The barrel guides the piston of an electric actuator with 750 mm of stroke; 120 are needed a year. The piston is 129 mm long and slides on plastic bands in an 80 mm bore. From the barrel's lower end, its underside is at 58 mm when parked; a runaway can carry it 48 mm lower, or 38 mm beyond the full stroke. Both ends screw 32 mm deep into sleeves with M95 x 2 threads and 90 mm pilot bores, and must carry 53 kN of pull. Two magnetic limit sensors, 33 x 56 mm with a 10 mm nose, sit on one side at 127 and 910 mm and must come close to the piston's magnet; a 3 mm lead joins them. Each nose lies 20 mm from its sensor's middle, toward the nearer end of the barrel, and two M3 screws hold each sensor. A second lead comes up from the lower sleeve, 13 mm beside the sensors' middle line. Two M10 grease nipples feed the piston at 89 mm, and the air above the piston must escape. Two M6 holes through the wall, at 54 mm on the sensors' side and at 240 mm opposite, are closed with set screws. The hall is dry and indoors.

The piston must never leave the smooth bore. Its lowest point is 58 - 48 = 10 mm, and its highest 58 + 129 + 750 + 38 = 975 mm. A length of 996 mm covers both.

Honed cylinder tube comes with the 80 mm bore finished, so only the ends, the outside and the edges of the cross holes need work. The bands slide over the holes between 89 and 240 mm at every full stroke, and the program leaves the edges sharp: in the bore, all must be deburred and rounded by about 0.3 mm before the piston goes in, or they shave the bands. At 95 mm outside, the M95 x 2 threads are cut straight into the tube. The weakest section in tension is the relief behind each thread, 92 mm over the 80 mm bore: 53,000 / 1,620 = 33 MPa. A pilot of 89.9 mm at each end centres the sleeve.

For the sensors I mill flats 44.5 mm from the axis, with ports through the wall for their noses. A 6 mm groove between the flats takes the lead, and a short one runs from the lower sleeve to the first sensor. The nipples get spot faces 25 mm across, and a threaded vent sits at 947 mm. The outside is powder coated between the sleeves only. Bore, threads, pilots and flats are masked: a coat of 0.08 mm would add 0.16 mm to a pilot that has 0.1 mm of play.

The part in CadQuery (millimetres):

```python
"""Barrel."""

import math

import cadquery as cq

FIT = 0.1  # play of a spigot, taken off the shaft
LEAD_IN = 0.8
LEAD_AT = (-13, -84)
BARREL_D = 95
BORE_D = 80
TUBE_PILOT = 90
SOCKET_L = 32
TUBE_THREAD_L = 22
TUBE_RELIEF = 4
BARREL_L = 996
BARREL_END = [(TUBE_PILOT - FIT, 0, LEAD_IN), (TUBE_PILOT - FIT, SOCKET_L - TUBE_THREAD_L - 2), (BARREL_D, SOCKET_L - TUBE_THREAD_L - 2, 1.5),
              (BARREL_D, SOCKET_L - TUBE_RELIEF), (BARREL_D - 3, SOCKET_L - TUBE_RELIEF), (BARREL_D - 3, SOCKET_L), (BARREL_D, SOCKET_L)]
BARREL_OUT = BARREL_END + [(d, BARREL_L - z, *c) for d, z, *c in BARREL_END[::-1]]
BARREL_IN = [(BORE_D, 0, 1), (BORE_D, BARREL_L, 1)]
NIPPLE_THREAD = 10
NIPPLE_SEAT_D = 25
SPOT_DEEP = 2
BARREL_NIPPLES = [(0, 89), (180, 89)]
BARREL_PLUGS = [(90, 240), (270, 54)]
BARREL_VENT, VENT_THREAD = [(270, 947)], 10  # the room above the piston breathes here
SENSORS = [(127, -1), (910, 1)]  # place along the barrel, and the way that its nose is offset
SENSOR_SIZE, SENSOR_FLAT, SENSOR_NOSE, SENSOR_NOSE_D, SENSOR_SCREWS = (33, 56, 7.5), 44.5, 20, 10, [(-11, -14), (11, -14)]
GROOVE_W = 6
GROOVE_FLOOR = 44
STUB_GROOVE_FLOOR = 42.5
STUB_GROOVE = (SOCKET_L + GROOVE_W, SENSORS[0][0] - SENSOR_SIZE[1] / 2)  # on the barrel, from the lower sleeve to the first sensor


def contour(outside, inside):
    """The closed half section of a turned piece, as (radius, z). Both lists hold (diameter, z) from the low end up; a third number chamfers that corner."""
    corners = [(cq.Vector(d / 2, z, 0), c[0] if c else 0) for d, z, *c in outside + inside[::-1]]
    points = []
    for k, (here, size) in enumerate(corners):
        beside = (corners[k - 1][0], corners[(k + 1) % len(corners)][0])
        points += [here + (other - here).normalized() * size for other in beside] if size else [here]
    return [(p.x, p.y) for p in points]


def radial(angle, z, radius):
    """A workplane on a round piece, with its normal pointing outward and y along the piece."""
    c, s = math.cos(math.radians(angle)), math.sin(math.radians(angle))
    return cq.Workplane(cq.Plane(origin=(radius * c, radius * s, z), xDir=(-s, c, 0), normal=(c, s, 0)))


wall = (BARREL_D - BORE_D) / 2
barrel = cq.Workplane("XZ").polyline(contour(BARREL_OUT, BARREL_IN)).close().revolve(360, (0, 0, 0), (0, 1, 0))

for angle, z in BARREL_NIPPLES:
    spot = radial(angle, z, BARREL_D / 2)
    barrel = barrel.cut(spot.circle(NIPPLE_SEAT_D / 2).extrude(-SPOT_DEEP))
    barrel = barrel.cut(radial(angle, z, BARREL_D / 2).circle(NIPPLE_THREAD / 2).extrude(-(wall + 2)))
for angle, z in BARREL_PLUGS:
    barrel = barrel.cut(radial(angle, z, BARREL_D / 2).circle(6 / 2).extrude(-(wall + 2)))
for angle, z in BARREL_VENT:
    barrel = barrel.cut(radial(angle, z, BARREL_D / 2).circle(VENT_THREAD / 2).extrude(-(wall + 2)))

for z, way in SENSORS:
    origin = (0, -SENSOR_FLAT, z)
    flat = cq.Workplane("XZ", origin=origin).rect(BARREL_D, SENSOR_SIZE[1] + 1).extrude(wall)
    nose = cq.Workplane("XZ", origin=origin).center(0, way * SENSOR_NOSE).circle((SENSOR_NOSE_D + 0.2) / 2).extrude(-wall)
    screws = (
        cq.Workplane("XZ", origin=origin)
        .pushPoints([(way * x, way * y) for x, y in SENSOR_SCREWS])
        .circle(3 / 2)
        .extrude(-wall)
    )
    barrel = barrel.cut(flat).cut(nose).cut(screws)

groove = (
    cq.Workplane("XZ", origin=(0, -GROOVE_FLOOR, (SENSORS[0][0] + SENSORS[1][0]) / 2))
    .slot2D(SENSORS[1][0] - SENSORS[0][0] - SENSOR_SIZE[1] + GROOVE_W, GROOVE_W, 90)
    .extrude(wall)
)
stub_groove = (
    cq.Workplane("XZ", origin=(LEAD_AT[0], -STUB_GROOVE_FLOOR, sum(STUB_GROOVE) / 2))
    .slot2D(STUB_GROOVE[1] - STUB_GROOVE[0] + GROOVE_W, GROOVE_W, 90)
    .extrude(wall)
)

result = barrel.cut(groove).cut(stub_groove)
```
